A water-jetting lance leaves its feeder sloping down at 45 degrees and must enter a vertical heat exchanger tube. This part leads it round.

Upper end: a socket 30 mm deep in a block 54 mm thick, bored to suit you. A tab welded on at the socket's mouth will hold you there. Lower end: an outlet bush, turned to suit your bore and held by one M4 screw from the side, 28 mm above the tube sheet. The sloping and vertical axes cross 95 mm beyond the socket's mouth, 271.5 mm above the sheet. Stay at least 15 mm off the sheet.

The lance is straight and rigid, 210 mm long, with a 16 mm sleeve, and must come back through. A jam pushes or pulls the outlet vertically with 620 N. Wet, gritty, 40 a year.

The returning lance decides bore and bend. I take stock 304 tube, 48.3 × 1.6 mm, which still leaves wall in the 54 mm block, and bend it once by 45 degrees to 210 mm radius. Its bore is 45.1 mm. In the bend, a bar 16 mm thick can be 2 × √(232.5² − 203.5²) = 225 mm long, so the 210 mm lance passes.

The straight legs follow from the crossing axes: 38 mm at the top, of which 30 sit in the socket, and 166.5 mm at the bottom. The tube ends 18 mm above the sheet.

The outlet stands 95 × cos 45° = 67 mm to the side of the socket's mouth, so a jam bends the tube with 620 × 0.067 = 42 N m. The plain section has 2,650 mm³, which gives 16 MPa; the weld at the tab is the place to watch.

One 4.5 mm hole, 10 mm from the lower end and through one wall, takes the bush's screw.

The model, in build123d:

```python
"""Guide tube. Its upper end, at the socket's floor, lies at the origin, and x runs down the sloping axis. So the lower leg, vertical in use, is drawn 45 degrees below x."""

import math
from build123d import *

Y = Vector(0, 1, 0)
Z = Vector(0, 0, 1)
CUT = Mode.SUBTRACT
CLEAR = {3: 3.4, 4: 4.5, 5: 5.5, 6: 6.6, 8: 9, 10: 11}
TILT = 45
KNEE_Z = 271.5
FEEDER_BACK = 347
GUIDE_D, GUIDE_WALL, GUIDE_R, GUIDE_IN = 48.3, 1.6, 210, 30
GUIDE_END = 18
OUTLET_SCREW_Z = 28
HOLDER_X = (184, 252)


def frame(at, way=Z, across=None):
    return Plane(origin=at, z_dir=way, x_dir=across).location


def rod(d, length, spots=((0, 0, 0),), way=Z, mode=Mode.ADD):
    with Locations(*[frame(spot, way) for spot in spots]):
        Cylinder(d / 2, length, align=(Align.CENTER, Align.CENTER, Align.MIN), mode=mode)


def drill(d, depth, spots, way=-Z):
    rod(d, depth, spots, way, CUT)


GUIDE_TANGENT = GUIDE_R * math.tan(math.radians(90 - TILT) / 2)
GUIDE_LEGS = (FEEDER_BACK - HOLDER_X[1] + GUIDE_IN - GUIDE_TANGENT, KNEE_Z - GUIDE_END - GUIDE_TANGENT)

with BuildPart() as tube:
    with BuildLine(Plane.XZ):
        first = Line((0, 0), (GUIDE_LEGS[0], 0))
        bend = JernArc(first @ 1, (1, 0), GUIDE_R, TILT - 90)
        leg = Line(bend @ 1, bend @ 1 + (bend % 1) * GUIDE_LEGS[1])
    with BuildSketch(Plane.YZ):
        Circle(GUIDE_D / 2)
        Circle(GUIDE_D / 2 - GUIDE_WALL, mode=CUT)
    sweep()
    drill(CLEAR[4], GUIDE_D, [leg @ 1 - (leg % 1) * (OUTLET_SCREW_Z - GUIDE_END)], Y)

result = tube.part
```
